Coats in a family hall hang from a row of these, five to a unit, on a rail above a bench.

1. The rail's front face is flat, upright, 88 mm high and 18 mm thick, in MDF. Garments should hang from about 30 mm above its lower edge.
2. Neighbouring hooks are 168 mm apart, centre to centre, and thick coats need room between them.
3. Each one takes two garments side by side.
4. It carries 45 N in use, and should pass 135 N hung anywhere on it.
5. People brush past, so nothing may be sharp or catch cloth.
6. Coats may be wet. The look is traditional, in dark metal.
7. Fixings must not come through the rail.

With 20,000 units a year, we need 100,000.

At 100,000 a year, hot-chamber zinc casting makes plate, two prongs and countersunk holes in one shot. Tumbling and a dark coat finish it.

The plate is 5.5 mm thick with a round head, a waist and a forked foot. It parts at half its thickness, with 3 degrees of draft each way. Two 3.5 × 20 mm screws enter the rail by 14.5 mm and stop short of its back.

The 6.3 mm prongs splay sideways, dip to hold a loop, then rise to 6.6 mm ball tips that spare cloth. The hook is 72 mm wide, which leaves 96 mm to the next.

A load at the tip acts 34.5 mm from the root. In use that gives 45 × 34.5 / 24.5 = 63 MPa. At 135 N it is 190 MPa, about a seventh under zinc's yield of some 220 MPa, so the proof load passes at the tip as well as in the hollow. Prongs of 6 mm would have no margin left: 135 × 34.5 / 21.2 = 220 MPa.

The part in FreeCAD (millimetres):

```python
"""Hook. Die-cast double hook, its back on z = 0 and y up from the root of the prongs, 30 mm above the rail's lower edge."""

import math

import FreeCAD as App
import Part
from FreeCAD import Vector

HOOK_T, HOOK_EDGE, HOOK_DRAFT = 5.5, 1.5, 3
HOOK_HEAD_R, HOOK_HEAD_Z, HOOK_NECK, HOOK_FOOT_W, HOOK_FOOT, HOOK_FOOT_R, HOOK_FORK = 10.5, 29.5, 18, 20, 5.5, 2, 2
HOOK_HOLES = (15.5, 29.5)
PRONG_D, PRONG_TIP_D, PRONG_ROOT, PRONG_BLEND = 6.3, 6.6, 5.5, 2
PRONG_R, PRONG_SPLAY, PRONG_DIP, PRONG_RISE = 24, 52, 28, 75
SMALL_CLEARANCE = 4
SMALL_SINK = 7.2
Y = Vector(0, 1, 0)
Z = Vector(0, 0, 1)
HANDS = -1, 1


def prong_path(hand, rise=PRONG_RISE):
    """An arc in an upright plane that is splayed from the rail: it dips from the root, then rises to the tip."""
    angle = math.radians(270 - PRONG_DIP)
    centre = Vector(math.cos(angle), math.sin(angle), 0) * -PRONG_R
    arc = Part.makeCircle(PRONG_R, centre, Z, 270 - PRONG_DIP, 270 + rise)
    arc.Placement = App.Placement(
        Vector(hand * PRONG_ROOT, 0, HOOK_T / 2), App.Rotation(Y, hand * PRONG_SPLAY - 90)
    )
    return arc


def hook_outline(z, inset=0):
    """The hook's plate at height z, inset from its outline at half its thickness: a round head, a waist, and a foot that forks into the prongs."""
    foot_left = Vector(-HOOK_FOOT_W / 2, -HOOK_FOOT, 0)
    head = Vector(0, HOOK_HEAD_Z, 0)
    neck = math.radians(HOOK_NECK)
    out = Vector(-math.cos(neck), -math.sin(neck), 0)

    # the waist leaves the head at a tangent and ends at the corner of the foot
    head_end = head + out * HOOK_HEAD_R
    chord = foot_left - head_end
    waist_r = chord.dot(chord) / (2 * chord.dot(out))
    waist = head_end + out * waist_r
    fork_r = ((HOOK_FOOT_W / 2) ** 2 + HOOK_FORK**2) / (2 * HOOK_FORK)
    fork = Vector(0, HOOK_FORK - HOOK_FOOT - fork_r, 0)

    # centre of the round that touches both the waist and the fork
    apart = (fork - waist).Length
    u = (fork - waist).normalize()
    a, b = waist_r + HOOK_FOOT_R, fork_r + HOOK_FOOT_R
    along = (a**2 - b**2 + apart**2) / (2 * apart)
    corner = waist + u * along + Vector(-u.y, u.x, 0) * math.sqrt(a**2 - along**2)
    from_waist = (corner - waist).normalize()
    from_fork = (corner - fork).normalize()

    left = [
        head + out * (HOOK_HEAD_R - inset),
        waist + (from_waist - out).normalize() * (waist_r + inset),
        waist + from_waist * (waist_r + inset),
        corner - (from_waist + from_fork).normalize() * (HOOK_FOOT_R - inset),
        fork + from_fork * (fork_r + inset),
    ]
    right = [Vector(-p.x, p.y, 0) for p in reversed(left)]
    points = left + [fork + Y * (fork_r + inset)] + right + [head + Y * (HOOK_HEAD_R - inset)]
    points = [p + Z * z for p in points]
    count = len(points)
    return Part.Wire(
        [Part.Arc(points[i], points[i + 1], points[(i + 2) % count]).toShape() for i in range(0, count, 2)]
    )


def touches(edge, solid):
    """Whether the middle of an edge lies on a solid."""
    middle = Part.Vertex(edge.valueAt((edge.FirstParameter + edge.LastParameter) / 2))
    return middle.distToShape(solid)[0] < 0.01


draft = HOOK_T / 2 * math.tan(math.radians(HOOK_DRAFT))
hook = Part.makeLoft(
    [hook_outline(0, draft), hook_outline(HOOK_T / 2), hook_outline(HOOK_T, draft)], True, True
)
front = max(hook.Faces, key=lambda f: f.CenterOfMass.z)
hook = hook.makeFillet(HOOK_EDGE, front.Edges)

for hand in HANDS:
    path = prong_path(hand)
    start, along = path.valueAt(path.FirstParameter), path.tangentAt(path.FirstParameter)
    side = along.cross(Y).normalize()
    section = Part.Face(Part.Wire(Part.makeCircle(PRONG_D / 2)))
    section.Placement = App.Placement(start, App.Rotation(side, along.cross(side), along, "ZXY"))
    prong = section.revolve(path.Curve.Center, path.Curve.Axis, PRONG_DIP + PRONG_RISE)
    plate = hook
    hook = plate.fuse(prong)
    hook = hook.makeFillet(PRONG_BLEND, [e for e in hook.Edges if touches(e, plate) and touches(e, prong)])
    tip = Part.makeSphere(
        PRONG_TIP_D / 2, path.valueAt(path.LastParameter), path.tangentAt(path.LastParameter)
    )
    hook = hook.fuse(tip)

for y in HOOK_HOLES:
    top = Vector(0, y, HOOK_T)
    hole = Part.makeCylinder(SMALL_CLEARANCE / 2, 2 * HOOK_T, top, -Z)
    sink = Part.makeCone(SMALL_SINK / 2, 0, SMALL_SINK / 2, top, -Z)
    hook = hook.cut(hole.fuse(sink))

result = hook
Part.show(result)
```
